Under the filters of a tissue processor's fume duct, an air box is needed. Vapour-laden air enters it from one side and must spread below the whole filter without reaching the electrics underneath. Datum: x from the duct's middle, y from the rear face of the cabinet's inner panel, z from the duct's lower edge.

- Duct walls: 1.5 mm thick, outer faces at x = ±124.5, ending at z = 0.
- Duct floor: its flat underside, at z = 0, begins at y = 243 and runs rearward.
- Filter: underside at z = 10.
- Supply neck: a rectangular tube, 120 mm along y and 30 mm high outside, 2 mm wall, arriving at x = -124.5 and centred on y = 114, z = -19.
- Switch bodies below reach up to z = -48.
- Formalin and xylene vapour, under slight suction while the fan runs.
- Number: 400 a year.

This is an open-topped tray, 249 x 246 mm and 42 mm deep, folded from 1.5 mm stainless steel 304. Its side walls stand exactly under the duct's, and its rear wall comes up under the flat part of the duct floor, so the rim can be welded on these three sides; the front wall lies against the inner panel. Left dry, that front joint would leak: a gap of 0.3 mm along its 249 mm would open 75 mm² to the electrics bay. So the front wall gets a bead of fluorosilicone sealant along its whole width, corners included, just before the duct is screwed to the panel. Plain silicone would swell in xylene vapour. Whoever takes the duct off later must cut the bead and lay a new one.

The four corners are welded shut as well. With the fan running, an open corner would draw air from the electrics bay instead of the wet side; with the fan off, it would let vapour out among the switches.

The depth leaves 6 mm above the switch bodies and gives the neck a wall to land on, with 4 mm of sheet above it and 8 mm below. The window in that wall is 116 x 26 mm, the same as the neck's bore, so no edge stands in the stream. From the tray's floor to the filter there are 50.5 mm in which the air can spread. Stainless steel bears the vapour and needs no paint after welding.

CAD program (CadQuery, mm):

```python
"""Intake. Shuts the duct's underside off from the electrics. Its corners are welded shut; drawn as folded.
A bead of fluorosilicone sealant, not drawn, joins its front wall to the inner panel.

The origin is the middle of the tray's underside, at x = 0, y = 123, z = -42 from the brief's datum.
FRONT, DUCT_LOW and INTAKE_AT count from the cabinet's origin, where the brief's datum is at y = 26, z = 940.
"""

import cadquery as cq

T = 1.5
THICK = 2
RELIEF = 1
CORNER_GAP = 0.3
FRONT = 23
DUCT_HALF = 123
DUCT_LOW = 940
INTAKE, INTAKE_NECK, INTAKE_AT = (2 * DUCT_HALF + 2 * T, 246, 42), (120, 30), (140, 921)


def fold(plane, a, height, half, t=T):
    """Sheet bent into a floor and two walls, a to each side in plane and half to each side across it."""
    return (
        cq.Workplane(plane)
        .moveTo(-a, height)
        .lineTo(-a, 2 * t)
        .tangentArcPoint((-a + 2 * t, 0), relative=False)
        .lineTo(a - 2 * t, 0)
        .tangentArcPoint((a, 2 * t), relative=False)
        .lineTo(a, height)
        .lineTo(a - t, height)
        .lineTo(a - t, 2 * t)
        .tangentArcPoint((a - 2 * t, t), relative=False)
        .lineTo(-a + 2 * t, t)
        .tangentArcPoint((-a + t, 2 * t), relative=False)
        .lineTo(-a + t, height)
        .close()
        .extrude(half, both=True)
    )


def pan(length, width, height, t=T):
    """A tray on z = 0 with four walls that meet corner to corner."""
    x, y, inside = length / 2, width / 2, t + CORNER_GAP
    low = 2 * t + RELIEF
    walls = cq.Workplane("XY", origin=(0, 0, low))
    return (
        fold("XZ", x, height, y - low, t)
        .union(fold("YZ", y, height, x - low, t))
        .union(walls.rarray(length - t, 1, 2, 1).rect(t, 2 * (y - inside)).extrude(height - low))
        .union(walls.rarray(1, width - t, 1, 2).rect(2 * (x - inside), t).extrude(height - low))
    )


INTAKE_PLACE = FRONT + 2 * T + INTAKE[1] / 2, DUCT_LOW - INTAKE[2]     # y, z

window = (
    cq.Workplane("YZ", origin=(-INTAKE[0] / 2, INTAKE_AT[0] - INTAKE_PLACE[0], INTAKE_AT[1] - INTAKE_PLACE[1]))
    .rect(*[v - 2 * THICK for v in INTAKE_NECK])
    .extrude(T)
    .edges("|X")
    .fillet(1)
)

result = pan(*INTAKE).cut(window)
```
